A small gearmotor stands on a deck above a plastic wheel and drives it through this pinion.

Heights are measured down from the underside of the motor's deck.
- Motor shaft: 5 mm, with a flat 2 mm from its axis. It ends 15 mm down.
- Wheel: acetal, 72 teeth, module 0.8, 20° pressure angle, 6 mm wide, from 10 to 16 mm down, at 36 mm centres.
- Speed 720 rpm. Torque 0.11 N m rated, 0.25 N m at peaks.
- It must not slip on the shaft, and must come off with a hand tool.
- It must not touch the deck.
- It runs dry indoors; 5 are needed a year.

The centres leave a pitch radius of 36 - 28.8 = 7.2 mm, so the pinion has 18 teeth. That is just above the 17 at which a 20° tooth begins to be undercut.

Brass C360 cuts cleanly and runs dry against acetal. The toothed part is 7 mm wide, 0.5 mm more than the wheel at each face, so a small error in height costs no contact. At 0.25 N m a tooth carries 0.25 / 0.0072 = 35 N, about 23 MPa at its root.

Above the teeth a plain hub, 12 mm across, takes an M3 set screw that bears on the shaft's flat. A 4 mm long screw ends flush with the hub. The whole piece is 14.5 mm long and stops 2 mm short of the deck.

It is turned and bored from bar, then hobbed; the hub is smaller than the tooth roots, so the hob runs out freely.

The model, in CadQuery:

```python
"""Pinion, hub up: z = 0 is the lower face of the teeth, 16.5 mm below the deck's underside."""

from math import acos, cos, degrees, pi, radians, sin, sqrt
import cadquery as cq

M3 = 3
MODULE = 0.8
PINION_TEETH = 18
BACKLASH = 0.08
PINION_W = 7
PINION_L = 14.5
PINION_HUB = 12
PINION_SCREW = 11
GEARMOTOR_SHAFT = 5


def polar(r, turn):
    return r * cos(radians(turn)), r * sin(radians(turn))


def gear_outline(teeth):
    """Involute teeth of 20 degrees, one of them on +x."""
    pitch = MODULE * teeth / 2
    base, tip, root = pitch * cos(radians(20)), pitch + MODULE, pitch - 1.25 * MODULE
    involute = lambda r: sqrt(max(r / base, 1) ** 2 - 1) - acos(min(base / r, 1))
    half = lambda r: degrees((pi * MODULE / 2 - BACKLASH) / (2 * pitch) + involute(pitch) - involute(r))
    start = max(base, root)
    radii = [start + (tip - start) * k / 4 for k in range(5)]
    gear = cq.Workplane("XY").moveTo(*polar(root, -half(start)))
    for k in range(teeth):
        at, step = 360 * k / teeth, 360 / teeth
        if root < base:
            gear = gear.lineTo(*polar(base, at - half(base)))
        gear = (
            gear.spline([polar(r, at - half(r)) for r in radii[1:]], includeCurrent=True)
            .threePointArc(polar(tip, at), polar(tip, at + half(tip)))
            .spline([polar(r, at + half(r)) for r in radii[-2::-1]], includeCurrent=True)
        )
        if root < base:
            gear = gear.lineTo(*polar(root, at + half(base)))
        gear = gear.threePointArc(polar(root, at + step / 2), polar(root, at + step - half(start)))
    return gear.close()


hub = cq.Workplane("XY").circle(PINION_HUB / 2).extrude(PINION_L)
screw = cq.Workplane("YZ").center(0, PINION_SCREW).circle(M3 / 2).extrude(PINION_HUB)

pinion = (
    gear_outline(PINION_TEETH)
    .extrude(PINION_W)
    .union(hub)
    .faces(">Z")
    .workplane(origin=(0, 0, 0))
    .hole(GEARMOTOR_SHAFT)
    .cut(screw)
)

result = pinion
```
